- Sits between a screw's head and the top of a model buggy's rear wing, and keeps the head from pulling through.
- Wing: nylon, 2 mm thick and flat here, with a 3.2 mm hole.
- Screw: M3 × 12 with a button head 5.7 mm across. Below the wing it bites into a nylon stay, and needs at least 5 mm there.
- Load: the car tumbles and lands on its wing; allow at least its whole weight, 33 N, on one screw, and much more for an instant.
- It stands in the airstream and in full view.
- Two per car, 6,000 a year.

The head alone would press on 17 mm² of nylon. A 15 mm base spreads the same pull over 169 mm², nearly ten times as much.

I turn it from 6061 bar and tumble it bright; a turned part needs no tool. The base has an edge 0.8 mm high, and from there a cone rises to 8 mm across at a height of 3.5 mm. The top is wider than the 5.7 mm head, so the head sits fully on metal. The cone puts the thickness near the screw, where the bending is, and leaves no tall edge to catch on the ground.

With 3.5 mm of button and 2 mm of wing, 6.5 mm of the screw is left for the stay. The hole is 3.2 mm, like the wing's.

The part in CadQuery (millimetres):

```python
"""Wing button."""

import cadquery as cq

CLEAR = 3.2

# (diameter, z) points
WING_BUTTON = [(15, 0), (15, 0.8), (8, 3.5)]

result = (
    cq.Workplane("XZ")
    .polyline([(0, 0), *((d / 2, z) for d, z in WING_BUTTON), (0, WING_BUTTON[-1][1])])
    .close()
    .revolve(360, (0, 0), (0, 1))
    .faces(">Z")
    .workplane(origin=(0, 0, 0))
    .hole(CLEAR)
)
```
